At each end of a robot elbow's travel, a steel block is driven along a curved groove. This part lies in the groove and takes the blow.

- Groove: mid radius 60 mm, 10.4 mm wide, 12 mm deep, with round ends centred 50° to each side of its middle. An M3 thread stands in the floor at each end's centre.
- The block's tongue, at rest in the middle, is 10 mm wide with round ends centred at ±4°. Its head covers the groove above, out to about ±26°.
- Full motor torque, 98 N m, must leave no lasting mark.
- A crash at full speed brings about 150 J. The part may be spoiled by it, but must not jam the groove. The joint may overrun by about 15°.
- One on each side, 1,200 a year. Replaceable with a hex key.

Two loads decide this part. The motor's 98 N m at 60 mm radius makes 1.6 kN, which a section of 8 × 10 mm carries at about 20 MPa. Beside the screw hole only 4.6 × 10 mm is left, and the stress there is about 35 MPa. Acetal springs back from that.

The crash is taken by crushing. 150 J over 15°, or about 16 mm, needs a mean of some 9.5 kN. If the buffer shortens by a third, its 80 mm² section swells to about 120 mm². The groove offers 10.4 × 12 = 125 mm², so the crushed plastic still has room.

The piece is laser cut from 10 mm sheet as an arc, with one 3.4 mm hole drilled for its M3 screw. The hole's end is rounded to lie in the groove's end. The other is hollowed to 5 mm radius, so the tongue bears on its full width. Both faces are flat, so the same piece turned over serves the other side.

The part in build123d (millimetres):

```python
"""Elbow buffer, drawn about the joint's axis, z from its lower face.

+x runs through the end centre of the resting tongue, 4 degrees from the groove's middle, so the screw hole at 46 degrees here lies at 50 in the groove.
"""

import math
from types import SimpleNamespace
from build123d import *

TONGUE_W = 10
STOP_SEAT = 10.4
BUFFER_W, BUFFER_T = 8, 10
ELBOW_STOP = SimpleNamespace(r=63, seat_r=60, half=22, tongue=4, buffer=46, past=1, travel=0)
CLEAR = {3: 3.4, 4: 4.5, 5: 5.5, 6: 6.6, 10: 11, 12: 13.5}


def circle_of(pcd, count, start=0.0):
    return [(pcd / 2 * math.cos(a), pcd / 2 * math.sin(a)) for a in (math.radians(start + 360 * k / count) for k in range(count))]


def at_angles(r, angles):
    return [circle_of(2 * r, 1, a)[0] for a in angles]


def arc_slot(r, half, wide, place=Pos()):
    """A round-ended arc about the place's axis, with its middle on +x and its end centres half degrees to each side."""
    with BuildSketch(Plane(place)) as slot:
        SlotArc(Edge.make_circle(r, start_angle=-half, end_angle=half), wide)
    return slot.sketch


stop = ELBOW_STOP

groove = arc_slot(stop.seat_r, (stop.buffer - 1) / 2, STOP_SEAT - 0.1, Rot(0, 0, (stop.buffer + 1) / 2))
with BuildPart() as buffer:
    with BuildSketch():
        Circle(stop.seat_r + BUFFER_W / 2)
        Circle(stop.seat_r - BUFFER_W / 2, mode=Mode.SUBTRACT)
        add(groove, mode=Mode.INTERSECT)
        with Locations((stop.seat_r, 0)):
            Circle(TONGUE_W / 2, mode=Mode.SUBTRACT)
    extrude(amount=BUFFER_T)
    with Locations(at_angles(stop.seat_r, [stop.buffer])):
        Hole(CLEAR[3] / 2)

result = buffer.part
```
